Two lamps in the nose of a toy quadcopter show the child which way it is heading. Each shines out through this lens.

- Seat: a round bore of 3.0 mm in a hollow ABS stud, 3.5 mm deep from the mouth to a flat shoulder. The shoulder has a 2.4 mm hole, and a small white LED sits behind it.
- The lens goes in from the front and stays for good. It must not stand out of the stud, where it would be knocked.
- No sharp edge at the front, where a child can touch it.
- Indoor use, 200,000 a year.

Clear polystyrene moulds bright and bonds to ABS with solvent cement, so the lens needs no clip.

It is a plain plug of 2.9 mm, which leaves 0.05 mm all round for the cement. At 3.4 mm long it rests on the shoulder and ends 0.1 mm inside the stud's mouth. The front edge is rounded with a 1.3 mm radius, nearly a full dome, so there is no edge to feel. Behind the dome a straight length of almost 2 mm keeps the lens square in its bore.

A 0.2 mm chamfer at the back leads it in. The mould parts at that chamfer, so any flash stays off the cemented face. The pin gate is on the flat back, where its mark faces the LED and cannot be felt.

The model, in CadQuery:

```python
"""Lamp lens. Cemented into a lamp stud, against its shoulder; its back lies on z = 0."""

import cadquery as cq

CEMENT_PLAY = 0.1  # on the diameter
LENS_D = 3
LENS_L = 3.4
LENS_LEAD = 0.2

radius = (LENS_D - CEMENT_PLAY) / 2
round_r = LENS_D / 2 - 0.2

result = (
    cq.Workplane("XZ")
    .lineTo(radius - LENS_LEAD, 0)
    .lineTo(radius, LENS_LEAD)
    .lineTo(radius, LENS_L - round_r)
    .tangentArcPoint((radius - round_r, LENS_L), relative=False)
    .lineTo(0, LENS_L)
    .close()
    .revolve(360, (0, 0, 0), (0, 1, 0))
)
```
